A cross shaft turns two pinions that move a rack. Its middle is a tube; this part is the end without a motor. Distances run outward from the tube's end.
- Tube: 30 mm outside, reamed to 25 mm for 52 mm inward, with a 6 mm cross pin 25 mm in.
- Pinion: bore 25, from 10 to 51 mm, with a key 8 x 7 x 28.
- Bearing: bore 20, from 105 to 136 mm, held to the shaft by its own set screw. The shaft is located at its other end, so the bearing's place on this end can vary by a few millimetres.
- Encoder: bore 12, from 153 mm; its hub is 36 mm deep.
- Load: at most 7.5 Nm and 160 N at the pinion, at 35 rpm.
- It must come apart for service. 30 a year, in a floury room.

Four neighbours with three bores ask for a stepped shaft, turned from stainless 304 against the tailstock. At 235 mm long and 12 mm at its thin end, it would otherwise spring away from the tool.

A 50 mm plug enters the tube. The 30 mm collar beside it is 10 mm wide and sets the distance from tube to pinion. Nothing is welded, so nothing warps: the 6 mm pin takes 7.5 / 0.025 = 300 N at each side of the plug.

The 25 mm seat ends 4 mm short of the bearing, which takes up errors in the bearing's place before its set screw is tightened. Then follow 20 mm for the bearing and 12 mm for the encoder. All seats are 0.03 mm under size, so that the parts slip on and off. The keyway is milled first, and the pin hole is drilled in line with it.

CAD program (CadQuery, mm):

```python
"""Shaft idle journal. z runs outward from the plug's inner end, so the tube's end lies at z = 50."""

import cadquery as cq

INNER = 1000  # from the middle to each housing
FIT = 0.03  # off a shaft that slips into a keyed, pinned or set-screwed bore
UCFC204_BORE = 20
KEYS = {8: (7, 4, 3.3), 6: (6, 3.5, 2.8)}  # DIN 6885 by width: height, depth in the shaft, depth in the hub
SHORT_KEY = 28
KEY_W = 8
PINION_X = 905
PINION_W = 28
PINION_HUB_L = 13
PINION_BORE = 25
SHAFT_D = 30
SHAFT_PLUG = 50
SHAFT_COLLAR = 10
SHAFT_PIN, SHAFT_FLOAT = 6, 4  # the 25 mm seat's shoulder stands so far clear of the bearing
RACK_ENCODER_BORE = 12
ENCODER_SEAT_X = (1045, 1080)
SHAFT_L = 2 * (PINION_X - SHAFT_COLLAR)
SHAFT_JOURNAL_X = SHAFT_L / 2 - SHAFT_PLUG

ENCODER_END = (RACK_ENCODER_BORE - FIT, ENCODER_SEAT_X[1] - ENCODER_SEAT_X[0])
SHAFT_START = [(PINION_BORE - FIT, SHAFT_PLUG), (SHAFT_D, SHAFT_COLLAR)]
SHAFT_IDLE_JOURNAL = [
    *SHAFT_START,
    (PINION_BORE - FIT, INNER - SHAFT_FLOAT - PINION_X),
    (UCFC204_BORE - FIT, ENCODER_SEAT_X[0] - INNER + SHAFT_FLOAT),
    ENCODER_END,
]
PINION_KEY_X = PINION_X + (PINION_HUB_L + PINION_W) / 2


def stepped(steps, edge=1):
    """Radius and height along a stepped shaft, with a chamfer on each outer corner."""
    points, z = [], 0
    for k, (d, step) in enumerate(steps):
        before, after = steps[k - 1][0] if k else 0, steps[k + 1][0] if k + 1 < len(steps) else 0
        points += [(d / 2 - edge, z), (d / 2, z + edge)] if d > before else [(d / 2, z)]
        z += step
        points += [(d / 2, z - edge), (d / 2 - edge, z)] if d > after else [(d / 2, z)]
    return points


def turn(points):
    """Revolves an outline of radius and height about z; it is closed along the axis."""
    ends = [(0, z) for r, z in (points[-1], points[0]) if r]
    return cq.Workplane("XZ").polyline([*points, *ends]).close().revolve(360, (0, 0), (0, 1))


keyway = (
    cq.Workplane("YZ", origin=(PINION_BORE / 2 - KEYS[KEY_W][1], 0, PINION_KEY_X - SHAFT_JOURNAL_X))
    .slot2D(SHORT_KEY, KEY_W, 90)
    .extrude(KEY_W)
)
pin_hole = (
    cq.Workplane("YZ", origin=(-PINION_BORE / 2, 0, SHAFT_PLUG / 2))
    .circle(SHAFT_PIN / 2)
    .extrude(PINION_BORE)
)

result = turn(stepped(SHAFT_IDLE_JOURNAL)).cut(keyway).cut(pin_hole)
```
